- Carries the drive motor of a small research car on its chassis plate; one a car, 100 a year.
- Datum: the motor's axis and its front face. The plate's top lies 25.5 mm below the axis.
- Motor: 36 mm across, 305 g, with a 13 mm boss 2 mm high and two M3 threads 25 mm apart, one above the other.
- Plate: two slots for M3, 12 mm to either side of the axis and 4 mm in front of the motor's face. The whole mount slides sideways to set the gears.
- The pinion's hub begins 9 mm in front of the face, and a gear cover at 10.5 mm.
- A turning shaft passes at one side; stay within 22 mm of the axis sideways.
- The gear pushes the pinion up or down with 61 N, 20 mm in front of the face.
- The motor gets warm.

Between the motor's face and the pinion's hub there are 9 mm, and I use 8 of them, because the foot needs the depth. When the gear's 61 N pushes up, it tips the mount over its rear edge, 20 mm away, with 1.2 Nm. The foot screws have only half the thickness, 4 mm, to hold against that: 305 N, or about 150 N each. M3 screws manage this easily.

The gear cover stands 2.5 mm beyond the mount, and an M3 cap head is 3 mm high. So both motor screws sink into 3.2 mm counterbores.

I mill it from 6061-T6, which also leads heat from the motor into the plate. The 13 mm hole centres the motor's boss. The top is round and the sides go straight down, 38 mm apart, clear of the passing shaft. Two M3 threads 9 mm deep enter the foot from below, so the mount can slide on the plate until the gears mesh well.

The model, in CadQuery:

```python
"""Motor mount. The motor's axis is z, its face lies at z = 0, and the foot is toward -y."""

import cadquery as cq

TYRE_D = 102
AXLE_Z = TYRE_D / 2
CLEAR = {2.5: 2.9, 3: 3.4, 4: 4.5}  # ISO 273 medium
BOX_Z = 25.5
PLATE_Z = BOX_Z  # its top
TAP_DEPTH = 9
CASE_FOOT = PLATE_Z - AXLE_Z
MOTOR_BOSS, MOTOR_HOLES = 13, 25  # 540-size motor face
MOUNT_T, MOUNT_HALF, MOUNT_FEET, MOUNT_SINK = 8, 19, 24, (6, 3.2)


def tapped(start, d, depth, pitch):
    """A blind thread, and its core hole three pitches deeper, ending in the drill's point."""
    core = (d - pitch) / 2
    return (
        cq.Workplane("XY", origin=start)
        .polyline([(0, 0), (d / 2, 0), (d / 2, depth), (core, depth), (core, depth + 3 * pitch), (0, depth + 3 * pitch + 0.6 * core)])
        .close()
        .revolve(360, (0, 0, 0), (0, 1, 0))
    )


mount = (
    cq.Workplane("XY")
    .moveTo(-MOUNT_HALF, CASE_FOOT)
    .lineTo(MOUNT_HALF, CASE_FOOT)
    .lineTo(MOUNT_HALF, 0)
    .threePointArc((0, MOUNT_HALF), (-MOUNT_HALF, 0))
    .close()
    .extrude(MOUNT_T)
    .faces(">Z")
    .workplane(origin=(0, 0, MOUNT_T))
    .hole(MOTOR_BOSS)
    .pushPoints([(0, s * MOTOR_HOLES / 2) for s in (1, -1)])
    .cboreHole(CLEAR[3], *MOUNT_SINK)
)
for s in (1, -1):
    mount = mount.cut(tapped((s * MOUNT_FEET / 2, CASE_FOOT, MOUNT_T / 2), 3, TAP_DEPTH, 0.5))

result = mount
```
